This part closes the rear of a servo motor over its encoder and carries the encoder's socket. Datum: the bracket's rear face, on the shaft's axis.

The bracket has an 88 mm bore, 6 mm deep, and M3 threads at (24.5, 41) mm and its quarter turns. Inside, a 42 mm round board lies 12.5 to 14.1 mm behind the datum; its plug and leads reach 26 mm back and 25 mm sideways.

The socket faces up, centred 18.5 mm behind the datum. Its flange is 25 mm square, on a 0.5 mm rubber gasket that is pressed to 0.4 mm, with four M2.5 screws at 19 mm pitch that reach 3.6 mm into the cover. Its body is 12 mm across, and its solder cups end 7.5 mm under the flange; keep them 5 mm or more above the board's rim.

It must hold IP67 and come off for service with hand tools, although a greased seal sticks. There are 54 mm free behind the datum. 12,000 a year.

A sealed shell with a raised socket seat, needed 12,000 times a year, suits die casting in A380. Walls are 2.5 mm, and the core has at least 2° of draft so that it releases.

A 5 mm spigot enters the bracket with 0.12 mm of play, since it centres nothing that turns. Its turned groove takes a 1.5 mm O-ring and squeezes it by 23 %. Four ears on the 5 mm flange take the M3 screws.

The cover ends 31 mm behind the joint, with its inner face at 28.5 mm, clear of the leads. A tower, milled flat 35.5 mm above the axis, carries the socket; the solder cups then end about 7 mm above the board's rim. The tower's roof is 6.5 mm thick, so the M2.5 threads, 4.3 mm deep, stay blind and can't leak. A 13 mm hole passes the socket's body.

Two notches, about 7 mm wide at the rim and 1.2 mm deep in the joint face, let a lever break the seal's grip.

The model, in CadQuery:

```python
"""Encoder cover. The joint face is z = 0, with z toward the rear and y up.

FRAME_END, COVER_X and ENCODER_SOCKET_X are measured from the motor's mounting face.
"""

from math import cos, radians, sin, tan
import cadquery as cq

DRAFT, CORE_DRAFT, STOCK = 1, 2, 0.5  # die castings: degrees outside and on cores, and stock on machined faces
LEAD = 0.5  # lead-in chamfer
EASY_PLAY = 0.12  # comes off the diameter of a spigot that doesn't centre the shaft
SIDES = (0, 90, 180, 270)  # top, near side, bottom, far side
CLEAR = {2: 2.2, 2.5: 2.9, 3: 3.4, 4: 4.5, 5: 5.5}
PITCH = {2: 0.4, 2.5: 0.45, 3: 0.5, 4: 0.7, 5: 0.8}
FLANGE = 130
FRAME_END = 99
SPIGOT_LONG, SPIGOT_WALL = 5, 3
GROOVE_AT = 1.2
GROOVE_WIDE = 2
GROOVE_DEEP = 1.15
BRACKET_LONG = 82
TAIL_R = 47
EAR = (28.5, 45)
EAR_ROOT = (5, 30)
EAR_CORNER = 2.5
COVER_SCREW = (24.5, 41)
TAIL_BORE_R = 44
COVER_X = FRAME_END + BRACKET_LONG
COVER_FLANGE, COVER_LONG, COVER_WALL = 5, 31, 2.5
CAP_R, CAP_DROP, COVER_BLEND = 33, 6.5, 1.2
TOWER_HALF, TOWER_TOP, TOWER_PAD, TOWER_BLEND = 13.5, 35.5, 5.8, 2.5
TOWER_ROOF, TOWER_HOLE = 6.5, 13
PRY_ANGLES, PRY_R, PRY_WIDE, PRY_DEEP = (35, 275), 44.7, 8, 1.2  # notches to lever the cover off its greased O-ring
ENCODER_SOCKET_X = 199.5
ENCODER_HOLES = (19, 19)


def polar(r, angle):
    return r * cos(radians(angle)), r * sin(radians(angle))


def turned(point, angle):
    c, s = polar(1, angle)
    return point[0] * c - point[1] * s, point[0] * s + point[1] * c


COVER_SCREWS = [turned(COVER_SCREW, side) for side in SIDES]
TOWER_THREAD = 4.3
DRILL_PAST = 2  # pitches of drilled hole under each blind thread


def revolved(points):
    """Half a section, as (radius, z), revolved about z."""
    return cq.Workplane("XZ").polyline(points).close().revolve()


def pad(z, x0, x1, y0, y1, corner, height, taper):
    """A drafted block that stands on a rounded rectangle at height z."""
    sketch = (
        cq.Sketch()
        .push([((x0 + x1) / 2, (y0 + y1) / 2)])
        .rect(x1 - x0, y1 - y0)
        .reset()
        .vertices()
        .fillet(corner)
    )
    return cq.Workplane("XY", origin=(0, 0, z)).placeSketch(sketch).extrude(height, taper=taper)


def tapped_hole(d, depth):
    """The room of a blind thread under z = 0, with its core hole and drill point."""
    core, drilled = (d - PITCH[d]) / 2, depth + DRILL_PAST * PITCH[d]
    tip = drilled + core * tan(radians(31))
    return revolved([(0, 0), (d / 2, 0), (d / 2, -depth), (core, -depth), (core, -drilled), (0, -tip)])


def spigot_cut():
    """What the lathe takes off the spigot and its joint face."""
    r, inner = TAIL_BORE_R - EASY_PLAY / 2, TAIL_BORE_R - 2 * SPIGOT_WALL
    groove_r = TAIL_BORE_R - GROOVE_DEEP
    return revolved([
        (inner, -SPIGOT_LONG),
        (r - LEAD, -SPIGOT_LONG),
        (r, LEAD - SPIGOT_LONG),
        (r, -GROOVE_AT - GROOVE_WIDE),
        (groove_r, -GROOVE_AT - GROOVE_WIDE),
        (groove_r, -GROOVE_AT),
        (r, -GROOVE_AT),
        (r, 0),
        (FLANGE, 0),
        (FLANGE, -SPIGOT_LONG - 2),
        (inner, -SPIGOT_LONG - 2),
    ])


def cover_room():
    """The inside of the encoder cover."""
    front, mouth, deep = -SPIGOT_LONG - STOCK, TAIL_BORE_R - SPIGOT_WALL, COVER_LONG - COVER_WALL
    room = cq.Workplane("XY", origin=(0, 0, front)).circle(mouth).extrude(1 - front, taper=3)
    cap = cq.Workplane("XY", origin=(0, -CAP_DROP, 0)).circle(CAP_R - COVER_WALL).extrude(deep, taper=CORE_DRAFT)
    tower = pad(0, COVER_WALL - TOWER_HALF, TOWER_HALF - COVER_WALL, 0, TOWER_TOP - TOWER_ROOF, 3, deep, CORE_DRAFT)
    return room.union(cap).union(tower)


def encoder_cover_casting():
    front, spigot = -SPIGOT_LONG - STOCK, TAIL_BORE_R + STOCK
    height = COVER_LONG - COVER_FLANGE + 1

    # cap and tower, blended where their walls meet
    casting = (
        cq.Workplane("XY", origin=(0, -CAP_DROP, COVER_FLANGE - 1))
        .circle(CAP_R)
        .extrude(height, taper=CORE_DRAFT)
        .faces(">Z")
        .edges()
        .fillet(2)
    )
    tower = pad(COVER_FLANGE - 1, -TOWER_HALF, TOWER_HALF, 0, TOWER_TOP + 2 * STOCK, 0.8, height, DRAFT)
    casting = (
        casting.union(tower)
        .edges(cq.selectors.BoxSelector((-15, 20, 10), (15, 26, 25)))
        .fillet(TOWER_BLEND)
    )

    # flange and spigot
    flange = revolved([
        (0, front),
        (spigot, front),
        (spigot + 0.3, -STOCK),
        (TAIL_R, -STOCK),
        (TAIL_R - 0.2, COVER_FLANGE),
        (0, COVER_FLANGE),
    ]).edges(">Z").fillet(1)
    casting = casting.union(flange)

    # the four corners that take the cover's screws
    ear = pad(-STOCK, EAR_ROOT[0], EAR[0], EAR_ROOT[1], EAR[1], EAR_CORNER, COVER_FLANGE + STOCK, CORE_DRAFT)
    for side in SIDES:
        casting = casting.union(ear.rotate((0, 0, 0), (0, 0, 1), side))

    flange_back = casting.faces("|Z").filter(lambda f: abs(f.Center().z - COVER_FLANGE) < 0.1).val()
    casting = casting.newObject(flange_back.innerWires()[0].Edges()).fillet(COVER_BLEND)
    return casting.cut(cover_room())


cover = encoder_cover_casting().cut(spigot_cut())
cover = cover.cut(cq.Workplane("XY").pushPoints(COVER_SCREWS).circle(CLEAR[3] / 2).extrude(COVER_FLANGE))
cover = cover.cut(
    cq.Workplane("XY")
    .pushPoints([polar(PRY_R + PRY_WIDE / 2, angle) for angle in PRY_ANGLES])
    .circle(PRY_WIDE / 2)
    .extrude(PRY_DEEP)
)
cover = cover.cut(
    cq.Workplane("XY", origin=(0, TOWER_TOP, TOWER_PAD))
    .box(2 * CAP_R, TAIL_R - TOWER_TOP, COVER_LONG, centered=(True, False, False))
)

# the encoder's socket, on top of the tower; x runs along the motor
roof = cq.Workplane("ZX", origin=(0, TOWER_TOP, ENCODER_SOCKET_X - COVER_X))
cover = cover.cut(roof.circle(TOWER_HOLE / 2).extrude(-TOWER_ROOF - 3))
thread = tapped_hole(2.5, TOWER_THREAD).val()
cover = cover.cut(roof.rarray(*ENCODER_HOLES, 2, 2).eachpoint(lambda loc: thread.moved(loc), True))

result = cover
```
